A toy dinosaur needs a small left forelimb with a claw. A child swings it by hand through at least 200° and it must stay put while the toy shakes along. It clicks on without tools.

Measured outward from the toy's middle plane, the body offers a round seat of 3.2 mm diameter from 2.4 to 3.9 mm. Outside that the hole widens to 3.5 mm and comes out on the flank at 10.0 mm. Inside 2.4 mm there is free space up to the middle plane, and the seat's inner edge is square.

The moving jaw passes outside the limb. Its inner wall is 13.5 mm out and it wobbles a little on its pivot, so leave it about a millimetre. A block out to 13.2 mm passes above the hole's centre, 3.0 mm from it measured square to the block's underside. Its underside climbs at 40° toward the snout and, measured along that slope, ends 6.0 mm ahead of the centre and 3.5 mm behind it, in round corners of 1.8 mm.

The limb's own weight, some 0.2 g, is the only steady load. Yearly need: 100,000.

Pivot, catch and friction brake are all in one split pin, moulded in ABS with the arm. Two prongs reach 7.8 mm from the arm to the seat's inner edge, where 0.3 mm barbs snap out behind it.

To pass the seat each prong bends by 0.4 mm. Over that length the strain is about 1%, which ABS takes repeatedly. The 1.2 mm slit gives them room.

Once home, each prong is still sprung by 0.1 mm against the seat, with roughly 0.3 N. Friction then holds about 2 × 0.3 N × 0.3 × 1.6 mm = 0.3 N mm, nearly thirty times the 0.01 N mm that the arm's weight asks, centred 5.4 mm from the pivot. The prongs have the seat's own curve, so they bear on a surface and not on a line. Along the slit they are cut flat to 2.7 mm, since they can't spring that way.

The arm lies 10.1 to 12.0 mm out and its claw reaches 12.5 mm, which leaves the jaw its millimetre. Its round top clears the block, and the limb swings through about 224° before its sides meet the block's lower corners.

The part in FreeCAD (millimetres):

```python
"""Left forearm."""

import math

import FreeCAD as App
import Part
from FreeCAD import Vector

FLOAT = 0.1  # end float
LEAD_IN = 0.3
CASE_Z = 10.0
ARM_EAR_Z = 2.4
ARM_SEAT_D = 3.2
ARM_PIN_FLATS, ARM_SLIT, ARM_BARB, ARM_BARB_LENGTH = 2.7, 1.2, 0.3, 1.4  # a split snap pin, flat where it cannot spring
ARM_SQUEEZE = 0.1  # each prong springs so far against the ear's seat and keeps the forearm where it is set
UPPER_ARM = [(-1.8, 1.8, 1.7), (-1.8, -8.6), (1.8, -8.6), (1.8, 1.8, 1.7)]
FOREARM = [(-1.2, -7.4), (-4.6, -10.9), (-4.8, -14.2), (-3.4, -15), (-3.2, -13), (0, -12.9), (3.5, -9, 0.6), (2.2, -7.4)]
UPPER_ARM_Z, FOREARM_Z = 12.0, 12.5  # a millimetre inside the jaw, which floats and cocks on its post


def sketch(shape, z=0.0, inset=0.0):
    """A counterclockwise outline with round corners at height z, drawn in by inset."""
    points, corners = [Vector(corner[0], corner[1], z) for corner in shape], []
    for k, point in enumerate(points):
        come = (point - points[k - 1]).normalize()
        go = (points[(k + 1) % len(points)] - point).normalize()
        turn = math.atan2(come.cross(go).z, come.dot(go))
        inward = Vector(0, 0, 1).cross(come + go).normalize()
        corner = point + inward * (inset / math.cos(turn / 2))
        if len(shape[k]) > 2:
            radius = shape[k][2] - inset
            leg, rise = radius * math.tan(turn / 2), radius / math.cos(turn / 2) - radius
            corners.append([corner - come * leg, corner + inward * rise, corner + go * leg])
        else:
            corners.append([corner])
    edges = []
    for corner, following in zip(corners, corners[1:] + corners[:1]):
        if len(corner) > 1:
            edges.append(Part.Arc(*corner).toShape())
        edges.append(Part.LineSegment(corner[-1], following[0]).toShape())
    return Part.Wire(edges)


def drafted(shape, root, tip, draft=0.0):
    """The shape extruded from root to tip, where it is smaller by the draft."""
    foot = sketch(shape, root)
    if not draft:
        return Part.Face(foot).extrude(Vector(0, 0, tip - root))
    return Part.makeLoft([foot, sketch(shape, tip, taper(tip - root, draft))], True, True)


def taper(length, draft):
    return abs(length) * math.tan(math.radians(draft))


inner, ledge = CASE_Z + FLOAT, ARM_EAR_Z - FLOAT
tip = ledge - ARM_BARB_LENGTH

arm = drafted(UPPER_ARM, inner, UPPER_ARM_Z)
arm = arm.fuse(drafted(FOREARM, inner, FOREARM_Z - 0.4)).removeSplitter()
arm = arm.fuse(drafted(FOREARM, FOREARM_Z - 0.4, FOREARM_Z, 45)).removeSplitter()

# Prongs and barbs have the seat's own curve, so that they fit it once they have sprung in
radius = ARM_SEAT_D / 2
cone_length = ledge - LEAD_IN - tip
for way in (1, -1):
    shank_y, barb_y = way * ARM_SQUEEZE, way * (ARM_SQUEEZE + ARM_BARB)
    shank = Part.makeCylinder(radius, inner - ledge, Vector(0, shank_y, ledge))
    barb = Part.makeCylinder(radius, LEAD_IN, Vector(0, barb_y, ledge - LEAD_IN))
    point = Part.makeCone(radius - taper(cone_length, 25), radius, cone_length, Vector(0, barb_y, tip))
    prong = shank.fuse(barb).fuse(point)
    low_y = min(way * ARM_SLIT / 2, way * ARM_SEAT_D)
    flats = Part.makeBox(ARM_PIN_FLATS, ARM_SEAT_D - ARM_SLIT / 2, inner - tip, Vector(-ARM_PIN_FLATS / 2, low_y, tip))
    arm = arm.fuse(prong.common(flats)).removeSplitter()

result = arm
Part.show(result)
```
